Please do the label that carries the ratings of a 250 A circuit breaker. It sits on the front cover, left of the handle, on a flat area 37.9 mm wide and 31 mm high. A raised handle surround bounds the area on one side, a chamfered edge on the other, and the surface slopes away above and below. The cover is polycarbonate. The text must stay readable for the life of a switchboard, at -25 to 70 °C, with hands and cleaning cloths passing over it. It must not lift at the edges. We need 100,000 a year.

Paper would wear and soak up cleaner, so the label is polyester film, 0.2 mm thick, with adhesive on the back. Ink on the face of the film would still rub off under hands and cloths. The film is therefore clear and printed in reverse on its back, with a solid colour behind the text and the adhesive over that.

I make it 37 x 30 mm. That uses nearly the whole flat and leaves about 1 mm in all, across and along, for placing it. A larger label would ride up the surround or bend over the slopes, and a bent edge is where film starts to lift. The corners have a radius of 0.5 mm, so that there is no sharp point for a cloth to catch.

The outline is a plain rectangle without holes, which a steel-rule die cuts from the roll. At 100,000 a year such a die is cheap to replace when it dulls.

CAD program (OpenSCAD, mm):

```openscad
// Rating label.

$fn = 96;

LABEL_W = 37;
LABEL_L = 30;
LABEL_T = 0.2;
CORNER_R = 0.5;

module outline(width, length, radius) {
    offset(r = radius)
        square([width - 2 * radius, length - 2 * radius], center = true);
}

linear_extrude(height = LABEL_T, center = true)
    outline(LABEL_W, LABEL_L, CORNER_R);
```
